On the back of a walking exoskeleton, batteries and a control board are fixed to a flat frame. They need a cover that also carries the controls. Heights are from the frame's lower edge, depths from its front face.

- Frame: 176 by 255 mm, corners of 10 mm, 12 mm deep. In each side, at depth 6: an M6 thread at height 218 for a cam lever, and an M4 thread at height 72.
- The batteries with their bars reach to depth 48 and height 141. The board lies above them, at depth 12 to 13.6.
- Along the top: an emergency stop (M16, head 30 mm across) in the middle, a power button (M16) and a charge socket (M12) 48 mm to either side. Bodies reach 28 mm down; nuts are 19 mm across flats.
- A buzzer at height 221, 37 mm left of the middle seen from behind, on the power button's side, must be heard.
- Cables leave at the bottom, in the middle, through a slot in the part below: 26 mm wide, from depth 12 to 34.
- Opened for service. 40 a year.

The cover is a box open at the front, slipped over the frame with 0.5 mm of play a side. The walls are 2.5 mm, so it measures 182 by 261 mm outside.

The controls set its depth. Their holes lie at depth 44, so that the bodies hang behind the board. The stop's 30 mm head then reaches 59 mm, and the box is 62 mm deep. That leaves 59.5 mm inside, clear of nuts and batteries.

Four holes in the sides meet the frame's threads: 6.6 mm for the levers, 4.5 mm for the screws. Nineteen 2.5 mm holes let the buzzer out, and a notch 26 mm wide passes the cables. The rear edges are rounded by 7 mm, as people brush past them.

At 40 a year a mould is out of the question. Printing in PA12 makes box, holes and radii in one go, without tools.

Printing also sets the play. Printed PA12 holds about 0.3%, so the box can come out 0.8 mm short over the frame's 255 mm. With 0.2 mm a side, 0.4 mm in all, some covers would not go on. With 0.5 mm a side, the shortest still has 0.2 mm to spare.

The model, in CadQuery:

```python
"""Pack cover. x runs across from the middle, y up from 78 mm below the frame's lower edge, z rearward from the frame's front face."""

import math

import cadquery as cq

LEFT, RIGHT = 1, -1
CLEAR = {3: 3.4, 4: 4.5, 5: 5.5, 6: 6.6, 8: 9}  # ISO 273 medium


def circle_of(diameter, count):
    angles = [2 * math.pi * k / count for k in range(count)]
    return [(diameter / 2 * math.cos(a), diameter / 2 * math.sin(a)) for a in angles]


PELVIS_HALF = 88
PELVIS_T = 34
PELVIS_TOP = 74
LOOM_SLOT = (26, 22)
PACK_BOTTOM, PACK_TOP, PACK_DEPTH, PACK_CORNER, PACK_WALL, PACK_PLAY = 78, 333, 62, 10, 2.5, 0.5  # play on each side, for a print 0.3% short
FRAME_T = 12
MAIN_BOARD_Y = 276
COVER_LEVER_Y, COVER_SCREW_Y = 296, 150
PANEL_Z = 44
BUZZER_AT, SOUND_HOLES = (-37, 23.3), [(0, 0), *circle_of(9, 6), *circle_of(18, 12)]
PANEL = {"Emergency stop": (0, 16), "Power button": (-48, 16), "Charge socket": (48, 12)}  # place and thread

COVER_HALF, COVER_TOP = PELVIS_HALF + PACK_PLAY + PACK_WALL, PACK_TOP + PACK_PLAY + PACK_WALL


def pack_box(grow, depth, edge):
    return (
        cq.Workplane("XY", origin=(0, (PACK_BOTTOM + PACK_TOP) / 2, 0))
        .box(2 * (PELVIS_HALF + grow), PACK_TOP - PACK_BOTTOM + 2 * grow, depth, centered=(True, True, False))
        .edges("|Z")
        .fillet(PACK_CORNER + grow)
        .faces(">Z")
        .edges()
        .fillet(edge)
    )


outer, room = pack_box(PACK_PLAY + PACK_WALL, PACK_DEPTH, 7), pack_box(PACK_PLAY, PACK_DEPTH - PACK_WALL, 7 - PACK_WALL)
cover = outer.cut(room)

loom_slot = cq.Workplane("XY", origin=(0, (PELVIS_TOP + PACK_BOTTOM) / 2, 0)).box(
    LOOM_SLOT[0], PACK_BOTTOM - PELVIS_TOP, PELVIS_T, centered=(True, True, False)
)
cover = cover.cut(loom_slot)

for side in (LEFT, RIGHT):
    for y, thread in ((COVER_LEVER_Y, 6), (COVER_SCREW_Y, 4)):
        cover = cover.cut(
            cq.Workplane("YZ", origin=(side * COVER_HALF, y, FRAME_T / 2))
            .circle(CLEAR[thread] / 2)
            .extrude(-side * PACK_WALL)
        )

for x, thread in PANEL.values():
    cover = cover.cut(
        cq.Workplane("XZ", origin=(x, COVER_TOP, PANEL_Z)).circle((thread + 0.3) / 2).extrude(PACK_WALL)
    )

sound_holes = (
    cq.Workplane("XY", origin=(BUZZER_AT[0], MAIN_BOARD_Y + BUZZER_AT[1], PACK_DEPTH))
    .pushPoints(SOUND_HOLES)
    .circle(2.5 / 2)
    .extrude(-PACK_WALL)
)
cover = cover.cut(sound_holes)

result = cover
```
